A walking robot of up to 60 kg needs grip under each foot on hard, dry indoor floors, and a softer landing than bare metal gives. The flat foot plate above is bounded by 14 mm corner radii centred, from the ankle, at x = ±22, y = -110; x = ±24, y = -40; and x = ±16, y = 76 (y back). Countersunk screws enter it from below, M5 at x = 0, y = -12, 12, 46 and 60, and M3 at x = ±18, y = -85 and x = ±22, y = -50, and must come out for service with the sole in place; 60 soles are needed a year.

Rubber grips a hard floor and takes the sharpness out of each step. I cut it from 4 mm sheet: flat stock needs no mould, and a thicker, softer layer would let the foot rock under a robot that balances through its ankles.

The outline is the plate's own, 214 mm long and 76 mm at its widest. The full width counts, because the robot balances out to the edge of its sole. A smaller sole would give that away, and a larger one would have a loose lip to catch.

The sole is glued on, so screw heads must not be trapped under it. An M5 countersunk head is 11.2 mm across and an M3 head 6.7. Holes of 11.5 and 7 mm let them pass while taking little from the tread.

CAD program (build123d, mm):

```python
"""Sole."""

import math
from functools import cache
from build123d import *

ANKLE_H = 52
SOLE_T = 4
FOOT_OUTLINE = [(22, -110, 14), (24, -40, 14), (16, 76, 14), (-16, 76, 14), (-24, -40, 14), (-22, -110, 14)]
FOOT_SCREWS = [(0, -12), (0, 12), (0, 46), (0, 60)]
FOOT_COVER_SCREWS = [(-18, -85), (18, -85), (-22, -50), (22, -50)]


def level(way, at):
    """The sketch plane across an axis ("x": y and z, "y": x and z, "z": x and y), or one parallel to a given plane."""
    return {"x": Plane.YZ.offset(at), "y": Plane.XZ.offset(-at), "z": Plane.XY.offset(at)}[way] if isinstance(way, str) else way.offset(at)


def outline(*corners):
    """The face inside a band laid anticlockwise round circles (u, v, r); r < 0 is a hollow, and no r a sharp corner."""
    rounds = [(Vector(c[0], c[1]), c[2] if len(c) > 2 else 0) for c in corners]
    if len(rounds) == 1:
        return Face(Wire.make_circle(rounds[0][1], Plane(rounds[0][0])))
    runs, edges = [], []
    for (a, ra), (b, rb) in zip(rounds, rounds[1:] + rounds[:1]):
        way = (b - a).normalized().rotate(Axis.Z, math.degrees(math.asin((ra - rb) / (b - a).length)))
        out = Vector(way.Y, -way.X)
        runs.append((a + out * ra, b + out * rb, way))
    for (start, end, way), (onward, _, _) in zip(runs, runs[1:] + runs[:1]):
        edges.append(Edge.make_line(start, end))
        if (onward - end).length > 1e-6:
            edges.append(Edge.make_tangent_arc(end, way, onward))
    return Face(Wire(edges))


def disc(d, u=0, v=0):
    return outline((u, v, d / 2))


def pad(way, sketch, start, end, mode=Mode.ADD):
    """Extrudes a sketch between two levels."""
    run = level(way, end).origin - level(way, start).origin
    return extrude(level(way, start) * sketch, amount=run.length, dir=run.normalized(), mode=mode)


def holes(way, spots, d, start, end, mode=Mode.SUBTRACT):
    pad(way, Sketch([disc(d, *spot) for spot in spots]), start, end, mode)


@cache
def make_sole():
    with BuildPart() as sole:
        pad("z", outline(*FOOT_OUTLINE), -ANKLE_H, SOLE_T - ANKLE_H)
        for spots, d in ((FOOT_SCREWS, 11.5), (FOOT_COVER_SCREWS, 7)):  # the screws come out without peeling it off
            holes("z", spots, d, -ANKLE_H, 0)
    return sole.part


result = make_sole()
```
